Please design the fixed half of a door hinge. The door hangs on two of them, so we need 800 a year.

Take the hinge pin's axis as datum. The pin is 5 mm in diameter and upright. The cabinet's side wall is a flat face 4.6 mm to one side of the axis; it starts 20 mm behind the pin and has two M4 threads 31 mm behind it, 40 mm apart in height. The face lies in a recess 1 mm deep and 84 mm high, centred between the threads, which ends 40 mm behind the pin. The door's half of the hinge is 40 mm high, centred between those threads. It reaches 10 mm back from the axis and must swing 180 degrees.

Someone leaning on the open door loads each hinge with up to 170 N sideways, in any direction. On assembly, the door's height must adjust by at least 1 mm either way. It works in a laboratory, where it is wiped with alcohol.

A flat leaf with its front edge curled round the pin does this in one piece. The 5.2 mm bore leaves 0.2 mm of play on the pin. With 2 mm sheet, the back of the leaf lies 4.6 mm from the axis, right on the wall.

The leaf is 80 mm high. A notch 40.4 mm high and 13 mm deep splits the curl into two knuckles, with the door's half between them, 0.4 mm of play in height and 3 mm behind it.

The worst load pulls the pin straight off the wall. At the bolts, 65 mm of height is left beside the slots, so the stress is 170 × 31 / (65 × 2² / 6) = 122 MPa. 304 yields at about 205 MPa and needs no paint, which would wear off in the knuckles. The slots are upright, 7.5 x 4.5 mm, and give 1.5 mm of adjustment either way. It is laser-cut, curled and tumbled.

The model, in build123d:

```python
"""Frame leaf, modelled upside down: Z points down, X back from the pin and Y toward the wall."""

from build123d import *

SCREW_LINE = 11
CLEAR_M4 = 4.5
LEAF_H = 80
LEAF_T = 2
LEAF_PITCH = 40
KNUCKLE_BORE = 5.2
HINGE_Y = -20
SETTING = 3
CURL = 290
KNUCKLE_PLAY = 0.4
FRAME_LEAF_W = 39
DOOR_LEAF = (2.5, 10, LEAF_H / 2)  # thickness, width, height; thicker, so that the door clears the frame leaf
FRONT = Rot(90, 0, 0)
LEAF_HOLES = [Pos(SCREW_LINE - HINGE_Y, KNUCKLE_BORE / 2, s * LEAF_PITCH / 2) * FRONT for s in (1, -1)]
CUT = Mode.SUBTRACT


def make_leaf(t, width, height, notch=None):  # origin in the middle of the hinge pin
    outside = KNUCKLE_BORE / 2 + t
    with BuildPart() as leaf:
        with BuildSketch(Plane.XZ.offset(-outside)) as flap:
            Rectangle(width, height, align=(Align.MIN, Align.CENTER))
            fillet(flap.vertices().group_by(Axis.X)[-1], 3)
            if notch:
                with Locations((0, -KNUCKLE_PLAY / 2)):
                    Rectangle(*notch, align=(Align.MIN, Align.CENTER), mode=CUT)
        extrude(amount=t)
        revolve(leaf.faces().group_by(Axis.X)[0], Axis.Z, CURL)
    return leaf.part


_, width, height = DOOR_LEAF
with BuildPart() as leaf:
    add(make_leaf(LEAF_T, FRAME_LEAF_W, LEAF_H, (width + 3, height + KNUCKLE_PLAY)))
    with BuildSketch(*LEAF_HOLES):
        SlotOverall(CLEAR_M4 + SETTING, CLEAR_M4, rotation=90)  # to set the door's height
    extrude(amount=-LEAF_T, mode=CUT)

result = leaf.part
```
